This is the pipe by which a vacuum cleaner's hose enters its dirt tank. The tank is a stainless cylinder, 330 mm outside with a 1.5 mm wall, and has a 50.4 mm hole for you in its side.

The hose has a 50 mm bore. Its cuff must overlap the pipe by 35 mm, and a clip with a wing screw tightens it. A small spring clip for the earth lead also needs bare metal between the cuff and the tank.

Air passes at 58 l/s with grit in it, under up to 20 kPa of vacuum. The cleaner pulls the hose off each time the tank is emptied. 12 a year.

A plain piece of tube meets all of this, so nothing is machined. It is sawn from 304 tube, 50 mm outside, which fits both hose and hole. The wall is 1.5 mm, the same as the tank's, so both edges melt evenly when they are TIG-welded.

The 47 mm bore has 1,735 mm², so 58 l/s runs at about 33 m/s, fast enough to keep grit moving.

The length is 65 mm. About 55 mm stands outside: 35 mm for the cuff and 20 mm of bare metal for the earth clip and for fingers. The rest reaches just inside the curved wall. Tumbling takes the burrs off, so that the ends do not cut the hose or catch fluff. Stainless steel needs no coating, which would also spoil the earth contact.

CAD program (build123d, mm):

```python
"""Tank inlet."""

from build123d import *

HOSE_BORE = 50
INLET_X = (755, 820)
Z = Vector(0, 0, 1)
CUT = Mode.SUBTRACT


def rods(d, starts, way, length, mode=Mode.ADD):
    with Locations(*[Plane(start, z_dir=way).location for start in starts]):
        Cylinder(d / 2, length, align=(Align.CENTER, Align.CENTER, Align.MIN), mode=mode)


def disc(d, z0, z1, mode=Mode.ADD):
    rods(d, [(0, 0, z0)], Z, z1 - z0, mode)


outer = HOSE_BORE
inner = HOSE_BORE - 3
length = INLET_X[1] - INLET_X[0]

with BuildPart() as ring:
    disc(outer, 0, length)
    disc(inner, 0, length, CUT)

result = ring.part
```
